Two nested compression springs in a closed can help a robot hold up its arm. They push on this part, which pulls a rod. Datum: the face where the springs bear.

- Springs: outer 118 outside and 90 inside; inner 86 outside and 66 inside. Together they push with up to 12 kN, at every swing of the arm.
- Can: bore 122, packed with grease. The part must slide in it without metal contact.
- Rod: 30 across, ending in an M20 stub, held by a lock nut 30 across flats and 24 high.
- An acetal spring guide, 64 across, follows on the rod from 36 above the datum.
- The can's end plug comes within 16.7 behind the datum at the end of the stroke.
- One per arm, 400 a year.

Everything here is round, so it is turned from C45 bar: spring seat and bore in one chucking, where a driven drill also makes the air's holes, and the nut's well in a second.

A 121 flange, 14 thick, carries both springs and stops 2.7 short of the end plug. The 24 high nut would not fit behind it, so it sinks into a well 46 wide and 28 deep, inside the inner spring. The rod's end then finishes flush with the flange.

A 64 spigot centres the inner spring with 1 mm a side. The rod enters 8 mm into a 30 bore and bears on a 14 thick web, with the nut on the other side. At 12 kN the nut's face presses with less than 50 MPa.

A groove 9.8 wide and 118.9 across holds a 1.5 mm guide strip. The strip stands proud of the steel, which keeps 0.5 off the bore.

With a plain flange the part would be a tight plunger. A full stroke of 273 sweeps 3 litres, and the strip leaves them only 0.05 a side to pass, so the part would brake the arm at every swing. Twelve 6 mm holes therefore go through the flange on a circle of 88, where they open between the two springs. The gap there is 2 wide and the springs' ends cover the rest of each hole, so 140 mm² stay open in all. At the part's fastest, 0.45 m/s, air passes them at 35 m/s and holds the part back by less than 50 N.

Grease can't pass them that fast, so a can packed full would still brake the arm. The can's designer is asked to coat the springs 0.2 thick instead, with about 0.1 litre, and to leave the rest of the can to the air. The coat narrows the gap to 1.6 and the opening to 114 mm². Air then passes at 43 m/s, still with less than 50 N.

The model, in OpenSCAD:

```openscad
/* Piston. */

$fn = 240;

// z runs up the rod from the face where the springs bear
eps = 0.5;

LEAD_IN = 0.8;
CAN_BORE = 122;
ROD_D = 30;
PISTON_D = 121;
PISTON_THICKNESS = 14;
INNER_SPRING = [86, 10];
SPRING_CORE = INNER_SPRING[0] - 2 * INNER_SPRING[1] - 2;
NUT_WELL = 28;  // the piston's nut lies within the inner spring
WEAR_WIDTH = 9.7;
WEAR_THICKNESS = 1.5;
WEAR_GROOVE = [CAN_BORE - 2 * WEAR_THICKNESS - 0.1, -12, WEAR_WIDTH - 11.9];  // across, from, to
// a stepped bore: [across, deep] for each step
PISTON_BORE = [[ROD_D, 8], [21, 9 + PISTON_THICKNESS]];
PISTON_WELL = [[46, NUT_WELL]];
// they open between the two springs and let the can's air past the flange
VENT_D = 6;
VENT_PCD = 88;
VENTS = 12;

// The outside of the stepped piston, with a lead-in on every outer corner.
module shaft() {
    top = NUT_WELL + 8;
    rotate_extrude()
        polygon([
            [0, -PISTON_THICKNESS],
            [PISTON_D / 2 - LEAD_IN, -PISTON_THICKNESS],
            [PISTON_D / 2, -PISTON_THICKNESS + LEAD_IN],
            [PISTON_D / 2, -LEAD_IN],
            [PISTON_D / 2 - LEAD_IN, 0],
            [SPRING_CORE / 2, 0],
            [SPRING_CORE / 2, top - LEAD_IN],
            [SPRING_CORE / 2 - LEAD_IN, top],
            [0, top]
        ]);
}

function seat_line(steps) = [
    for (k = [0 : len(steps) - 1])
        let (r = steps[k][0] / 2, mouth = k > 0 ? steps[k - 1][1] : 0)
        each [[r + LEAD_IN, -mouth], [r, -mouth - LEAD_IN], [r, -steps[k][1]]]
];

// A stepped bore that goes down from z = 0, with a lead-in at every mouth.
module seat(steps) {
    line = seat_line(steps);
    rotate_extrude()
        polygon(concat(
            [[0, eps], [line[0][0], eps]],
            line,
            [[0, line[len(line) - 1][1]]]
        ));
}

module vents() {
    for (k = [0 : VENTS - 1])
        rotate([0, 0, k * 360 / VENTS])
            translate([VENT_PCD / 2, 0, -PISTON_THICKNESS - eps])
                cylinder(d = VENT_D, h = PISTON_THICKNESS + 2 * eps);
}

module wear_groove() {
    rotate_extrude()
        translate([WEAR_GROOVE[0] / 2, WEAR_GROOVE[1]])
            square([(CAN_BORE - WEAR_GROOVE[0]) / 2, WEAR_GROOVE[2] - WEAR_GROOVE[1]]);
}

difference() {
    shaft();
    translate([0, 0, NUT_WELL + 8])
        seat(PISTON_BORE);
    translate([0, 0, -PISTON_THICKNESS])
        mirror([0, 0, 1])
            seat(PISTON_WELL);
    vents();
    wear_groove();
}
```
